Cables for a robot head climb the rear face of an upright post that turns with the neck. They need a firm grip there, so that the head's movements never pull on the lower part of the harness.

- The post's face is flat and 30 mm wide. It has two M3 threads, 7 mm deep, 11.5 mm to each side of its middle.
- Cables run vertically, side by side, centred on the face. In order: one 5 mm round; two pairs of 2.5 mm cores, each pair stacked one core behind the other; two 3.5 mm round. Together they are 17 mm wide.
- They must be gripped without crushing and be replaceable with a hex key.
- The harness hangs slack above, so only light tugs reach the grip.
- Indoor use; 20 a year.

Cables of different thickness under one bar need different depths, or the thick ones take all the pressure. So the bar has a stepped recess: 4.5 mm deep for the 5 mm cable and the stacked cores, and 3 mm for the 3.5 mm cables. Each is squeezed by the same 0.5 mm when the bar meets the post.

Printing PA12 in powder gives these steps directly, and nylon has no sharp metal edge to cut insulation.

The bar is 30 mm wide like the post, 10 mm high and 7 mm thick, which leaves 2.5 mm behind the deepest part of the recess. Two 3.4 mm holes stand outside the cables with 1.3 mm of wall between. An M3 × 12 screw then reaches 5 mm into the post.

The part in build123d (millimetres):

```python
"""Harness clamp. The post's face lies at y = 0 and its middle at x = 14; z points up from the bar's half height."""

from build123d import *

POST_X = (-1, 29)
CLAMP_SCREWS = (2.5, 25.5)
CLAMP_T = 7
CLAMP_H = 10
MOTOR_CABLE_D = 5
FEED_D = 2.5
CABLE_D = 3.5
HARNESS = {"roll servo": (MOTOR_CABLE_D, MOTOR_CABLE_D), "right face": (FEED_D, 2 * FEED_D), "left face": (FEED_D, 2 * FEED_D), "face bus": (CABLE_D, CABLE_D), "USB": (CABLE_D, CABLE_D)}
CABLE_SQUEEZE = 0.5
Y = Vector(0, 1, 0)
FROM_BASE = (Align.CENTER, Align.CENTER, Align.MIN)


def block(x0, x1, y0, y1, z0, z1, mode=Mode.ADD):
    with Locations(((x0 + x1) / 2, (y0 + y1) / 2, (z0 + z1) / 2)):
        Box(abs(x1 - x0), abs(y1 - y0), abs(z1 - z0), mode=mode)


def pegs(starts, way, d, length, mode=Mode.ADD):
    with Locations(*[Plane(start, z_dir=way) for start in starts]):
        Cylinder(d / 2, length, align=FROM_BASE, mode=mode)


def holes(starts, way, d, depth):
    pegs(starts, way, d, depth, Mode.SUBTRACT)


def clamp_x(name):
    """Where a cable lies in the clamp."""
    widths = [wide for wide, _ in HARNESS.values()]
    k = list(HARNESS).index(name)
    return (sum(POST_X) - sum(widths) + widths[k]) / 2 + sum(widths[:k])


with BuildPart() as clamp:
    block(*POST_X, 0, CLAMP_T, -CLAMP_H / 2, CLAMP_H / 2)
    for name, (wide, deep) in HARNESS.items():
        with Locations((clamp_x(name), 0)):
            Box(wide, 2 * (deep - CABLE_SQUEEZE), CLAMP_H, mode=Mode.SUBTRACT)
    holes([(x, 0, 0) for x in CLAMP_SCREWS], Y, 3.4, CLAMP_T)

result = clamp.part
```
